At the bottom of a lotion pump's cylinder, one piece must seat the return spring, stop the piston rod and keep the inlet ball in its place. Heights are from the ledge that it rests on.

- The cylinder is 12.5 mm across at the ledge and widens upward. The ledge has a 5.5 mm hole.
- In that hole lies a 4 mm glass ball, its top at −0.3 mm when shut. It must lift 1 to 2 mm and not escape.
- The spring is 10 mm outside and 8.2 mm inside, about 30 mm long as fitted, and pushes with 7.6 to 18 N. It must not buckle.
- The hollow rod comes down on the axis. Its end face is a ring from 5.4 to 7.0 mm across, and must stop at +17.2 mm under 150 N.
- Lotion must still pass from the ball into cylinder and rod at that stop.
- Quantity: 200,000 a year.

One PP moulding does all three jobs. A 1.2 mm disc, 12.2 mm across, sits on the ledge and takes the spring. The spring itself holds the piece down, so it needs no fastening.

A hollow post rises from the disc to +17.2 mm. At 7.4 mm across its foot it stands 0.4 mm clear inside the coil and steadies it. Its top meets the rod on about 13 mm², so 150 N makes 11 MPa, well below the 35 MPa or so that PP bears briefly.

Two openings, 1.5 mm wide and 1.5 mm deep, cut the post's top so that lotion passes while the rod stands on it. Across the bore, a 1.2 mm wide bar starts at +1.2 mm and stops the ball after 1.5 mm of lift.

The disc has only about 0.17 mm of room in the cylinder. A flat, 0.6 mm deep, therefore gives the gate's vestige a place clear of the wall.

CAD program (CadQuery, mm):

```python
"""Spring guide. Spring seat; its hollow post steadies the coil and stops the stem, also as the head is pressed on.
Origin: its underside."""

from math import radians, tan
import cadquery as cq

WALL = 1.2
ROOT_R = 0.3
DRAFT_ANGLE = 0.5
DRAFT = tan(radians(DRAFT_ANGLE))
GATE_FLAT = 0.6  # room for a gate's vestige on a rim that fits in a bore
RIM_Z = 138.5
BARREL_L = 45
TOP_H = 9
STROKE = 11
GASKET_SQUEEZED = 1
CAP_TUBE_L = 16.1
STEM_END_D = 7.4
STEM_FOOT_L = 8.5
BALL_ROOM_D = 5.4
GUIDE_D, POST_BORE, POST_SLOT, CAGE_H = 12.2, 5, 1.5, 2
HOUSING_Z = RIM_Z + GASKET_SQUEEZED  # underside of the flange
CAP_Z = HOUSING_Z + TOP_H  # underside of the cap's deck
STEM_Z = CAP_Z - CAP_TUBE_L  # upper stop
POST_Z = STEM_Z - WALL - STEM_FOOT_L - STROKE  # lower stop
LEDGE_Z = HOUSING_Z - BARREL_L

post, bore, room, top = STEM_END_D / 2, POST_BORE / 2, BALL_ROOM_D / 2, POST_Z - LEDGE_Z
lean = DRAFT * top
guide = (
    cq.Workplane("XZ")
    .polyline([(room, 0), (GUIDE_D / 2, 0), (GUIDE_D / 2, WALL), (post, WALL), (post - lean, top),
               (bore + lean, top), (bore, WALL), (room, WALL)])
    .close()
    .revolve(360, (0, 0, 0), (0, 1, 0))
    .edges("%CIRCLE")
    .filter(lambda e: abs(e.radius() - post) < 1e-4)
    .fillet(ROOT_R)
)

# Bar that cages the inlet ball
bar = cq.Workplane("XY", origin=(0, 0, WALL)).box(BALL_ROOM_D, WALL, CAGE_H, centered=(True, True, False))
guide = guide.union(bar)

# Slots that pass the lotion while the stem stands on the post
slots = cq.Workplane("XY", origin=(0, 0, top)).box(POST_SLOT, GUIDE_D, 2 * POST_SLOT)
guide = guide.cut(slots)

# Flat that keeps the gate's vestige off the housing's bore
flat = cq.Workplane("XY", origin=(0, GUIDE_D / 2, 0)).box(GUIDE_D, 2 * GATE_FLAT, WALL, centered=(True, True, False))
guide = guide.cut(flat)

result = guide
```
